This part is the front end of a 5 kg servomotor: it bolts to the machine and holds the loaded bearing, with 485 N across, 175 N along the axis and a 9 N m reaction, in coolant splash; 1,500 are needed a year. Measured back from its mounting face, it meets the machine with an 80 j6 spigot 3 high and four 7 mm holes on a 100 circle, and holds a 30 x 7 shaft seal at 3, a 40 x 12 bearing at 12, and a 59 mm cap, which four M3 screws on a 52 circle draw toward a face at 26; its 39.9 spigot enters the bearing's 40 seat and clamps the outer ring at 24, with 0.25 left open at that face. Four sleeve nuts, 6.8 across and 18 long with their 10 mm wide heads, enter from the side and bear at 36.5 on a 96 circle; at 43 comes an 84 square ring with a 74 recess 4.7 deep, to be sealed, the winding, 65 across, reaches forward to 37.9, the shaft is 17, and all hole patterns lie at 45 degrees.

Flange, neck and base make one A356 casting, so nothing between machine and bearing can shift. The sleeve nuts need a gap to enter, so behind the 9 mm flange I draw the outside in to an 82 neck, 27.5 long. Two side cores form it in the gravity die.

From behind, a core hollows the part to a 68 mouth with 2 degrees of draft. That clears the winding and leaves at least 7 of neck wall. The bearing sits in a 50 hub, with 5 of metal round it. The cap's screws lie on a 52 circle, right at that hub's edge, so four 7 mm ribs run from hub to neck and take their blind threads.

Seats are turned after casting. A shoulder bored to 35 stops only the bearing's outer ring. The rear spigot is 73.95 across and 4.5 long, with a groove for a 1.5 O-ring. The shaft hole of 19 leaves a 1 mm gap in front of the seal.

The model, in build123d:

```python
"""Front shield. Flange, neck and base in one casting; the origin is the middle of the flange face."""

from math import cos, radians, sin, tan
from build123d import *

FLANGE_W, FLANGE_T, FLANGE_CORNER_D, FLANGE_EDGE_R = 86, 9, 116, 2
SPIGOT_D, SPIGOT_H = 80, 3
MOUNT_PCD, MOUNT_HOLE_D = 100, 7
DISH_D, DISH_FLOOR_D, DISH_FLOOR_Z, DISH_R = 70, 62, -1, 2
SHAFT_HOLE_D = 19
LEAD = 0.5  # lead-in chamfer of bores and spigots
NECK_D, NECK_L, NECK_R = 82, 27.5, 2
SEAM_W, SEAM_H, SEAM_L = 0.8, 0.15, 14  # where the side cores meet, between the turned ends of the neck
FRAME_W, FRAME_CORNER_D, FRAME_EDGE_R = 84, 110, 3
BASE_T = 6.5
BASE_Z = -FLANGE_T - NECK_L
RING_Z = BASE_Z - BASE_T
CORNER_ANGLE = 45
TIE_PCD = 96
SLEEVE_NUT_HOLE_D = 7
CAST_R = 2
CORE_DRAFT = 2
REGISTER_D = 74
REGISTER_PLAY = 0.05
REGISTER_L = 4.5
REGISTER_BORE = 68
ORING_GROOVE_D = 71.6
ORING_GROOVE_W = 2.15
ORING_LAND = 1
FRONT_BEARING, FRONT_BEARING_Z = (17, 40, 12), -12
SEAL_D = 30
SEAL_Z = -3
ABUTMENT_D = 35
ABUTMENT_L = 1
FRONT_HUB_D, FRONT_HUB_Z, FRONT_WALL_Z = 50, -27.2, -8
RIB_COUNT, RIB_T = 4, 7  # the ribs take the cap's screws
CAP_SEAT_D = 62
CAP_SEAT_Z = -26
CAP_PCD = 52
TAP_DRILL = {3: 2.5, 4: 3.3, 5: 4.2}
CAP_TAP = (7.5, 8.5)


def polar(r, angle):
    return r * cos(radians(angle)), r * sin(radians(angle))


def circle_of(pcd, count, first):
    """Points evenly spaced on a pitch circle."""
    return [polar(pcd / 2, first + 360 * k / count) for k in range(count)]


def taper(length, angle):
    """By how much a diameter changes over a length with draft."""
    return 2 * length * tan(radians(angle))


TIE_POINTS = circle_of(TIE_PCD, 4, CORNER_ANGLE)
MOUNT_POINTS = circle_of(MOUNT_PCD, 4, CORNER_ANGLE)
CAP_POINTS = circle_of(CAP_PCD, RIB_COUNT, CORNER_ANGLE)


def section(*corners):
    """Half section of a round shape: corners are (diameter, z), or (diameter, z, radius) where rounded."""
    with BuildSketch(Plane.XZ) as half:
        Polygon(*[(c[0] / 2, c[1]) for c in corners], align=None)
        for d, z, radius in (c for c in corners if len(c) == 3):
            fillet(half.vertices().sort_by_distance((d / 2, z))[0], radius)
    return half.sketch


def spigot(z, way):
    """Corners of a register's spigot with its O-ring groove, from its root at z to its tip."""
    d, groove_end = REGISTER_D - REGISTER_PLAY, ORING_LAND + ORING_GROOVE_W
    steps = [(d, 0), (d, ORING_LAND), (ORING_GROOVE_D, ORING_LAND), (ORING_GROOVE_D, groove_end), (d, groove_end),
             (d, REGISTER_L - LEAD), (d - 2 * LEAD, REGISTER_L)]
    return [(dia, z + way * along) for dia, along in steps]


def clipped_square(width, corner_d, edge_r):
    with BuildSketch() as outline:
        Rectangle(width, width)
        Circle(corner_d / 2, mode=Mode.INTERSECT)
        fillet(outline.vertices(), edge_r)
    return outline.sketch


def flange_outline():
    return clipped_square(FLANGE_W, FLANGE_CORNER_D, FLANGE_EDGE_R)


def frame_outline():
    return clipped_square(FRAME_W, FRAME_CORNER_D, FRAME_EDGE_R)


def tapped(thread, depths):
    """Half section of a blind tapped hole that goes down from z = 0, with the drill's point."""
    core, (threaded, drilled) = TAP_DRILL[thread], depths
    return section((0, 0), (thread, 0), (thread, -threaded), (core, -threaded), (core, -drilled), (0, -drilled - 0.18 * core))


def rear_face(z):
    """A plane that faces the rear; its X is the piece's -X."""
    return Plane((0, 0, z), x_dir=(-1, 0, 0), z_dir=(0, 0, -1))


def front_pocket():
    """The cored room between the front shield's neck and hub, with its ribs."""
    mouth_z = RING_Z - REGISTER_L
    with BuildPart() as pocket:
        revolve(section((0, mouth_z), (REGISTER_BORE, mouth_z),
                        (REGISTER_BORE - taper(FRONT_WALL_Z - mouth_z, CORE_DRAFT), FRONT_WALL_Z, CAST_R),
                        (FRONT_HUB_D + taper(FRONT_WALL_Z - FRONT_HUB_Z, CORE_DRAFT), FRONT_WALL_Z, CAST_R),
                        (FRONT_HUB_D, FRONT_HUB_Z), (0, FRONT_HUB_Z)), Axis.Z)
        with BuildSketch(Plane.XY.offset(FRONT_HUB_Z)) as ribs:
            with PolarLocations((FRONT_HUB_D + REGISTER_BORE) / 4, RIB_COUNT, CORNER_ANGLE):
                Rectangle(REGISTER_BORE - FRONT_HUB_D, RIB_T)
        extrude(ribs.sketch, FRONT_WALL_Z - FRONT_HUB_Z + 1, taper=-CORE_DRAFT, mode=Mode.SUBTRACT)
    return pocket.part


def neck_seams():
    """The fine ridge along each side of the neck."""
    with BuildPart() as seams:
        with BuildSketch(Plane.XY.offset(BASE_Z + NECK_L / 2)):
            with PolarLocations(NECK_D / 2, 2):
                Polygon((-SEAM_H, -SEAM_W), (SEAM_H, 0), (-SEAM_H, SEAM_W), align=None)
        extrude(amount=SEAM_L / 2, both=True)
    return seams.part


def make_tapped_hole(thread, depths):
    with BuildPart() as hole:
        revolve(tapped(thread, depths), Axis.Z)
    return hole.part


seat_d, tip_z = FRONT_BEARING[1], RING_Z - REGISTER_L
step_z = FRONT_BEARING_Z + ABUTMENT_L
with BuildPart() as shield:
    revolve(section((0, DISH_FLOOR_Z), (DISH_FLOOR_D, DISH_FLOOR_Z, DISH_R), (DISH_D, SPIGOT_H), (SPIGOT_D - 2 * LEAD, SPIGOT_H),
                    (SPIGOT_D, SPIGOT_H - LEAD), (SPIGOT_D, 0), (FLANGE_CORNER_D + 2, 0), (FLANGE_CORNER_D + 2, -FLANGE_T),
                    (NECK_D, -FLANGE_T, NECK_R), (NECK_D, BASE_Z, NECK_R), (FLANGE_CORNER_D, BASE_Z), (FLANGE_CORNER_D, RING_Z),
                    *spigot(RING_Z, -1), (0, tip_z)), Axis.Z)
    # Square flange and square base
    for outline, z, depth in ((flange_outline(), -FLANGE_T, FLANGE_T), (frame_outline(), RING_Z, BASE_T + NECK_R)):
        with BuildSketch(Plane.XY.offset(z)):
            Circle(FLANGE_CORNER_D)
            add(outline, mode=Mode.SUBTRACT)
        extrude(amount=depth, mode=Mode.SUBTRACT)
    add(neck_seams())
    add(front_pocket(), mode=Mode.SUBTRACT)
    # Seats of seal, bearing and cap, and the cap's screws
    revolve(section((0, 0), (SHAFT_HOLE_D, 0), (SHAFT_HOLE_D, SEAL_Z), (SEAL_D, SEAL_Z), (SEAL_D, step_z + LEAD),
                    (SEAL_D + 2 * LEAD, step_z), (ABUTMENT_D, step_z), (ABUTMENT_D, FRONT_BEARING_Z), (seat_d, FRONT_BEARING_Z),
                    (seat_d, CAP_SEAT_Z + LEAD), (seat_d + 2 * LEAD, CAP_SEAT_Z), (CAP_SEAT_D, CAP_SEAT_Z), (CAP_SEAT_D, FRONT_HUB_Z), (0, FRONT_HUB_Z)),
            Axis.Z, mode=Mode.SUBTRACT)
    with Locations(rear_face(CAP_SEAT_Z)):
        with Locations(*CAP_POINTS):
            add(make_tapped_hole(3, CAP_TAP), mode=Mode.SUBTRACT)
    with Locations(*MOUNT_POINTS):
        Hole(MOUNT_HOLE_D / 2, FLANGE_T)
    with Locations(*[(x, y, BASE_Z) for x, y in TIE_POINTS]):
        Hole(SLEEVE_NUT_HOLE_D / 2, BASE_T)

result = shield.part
```
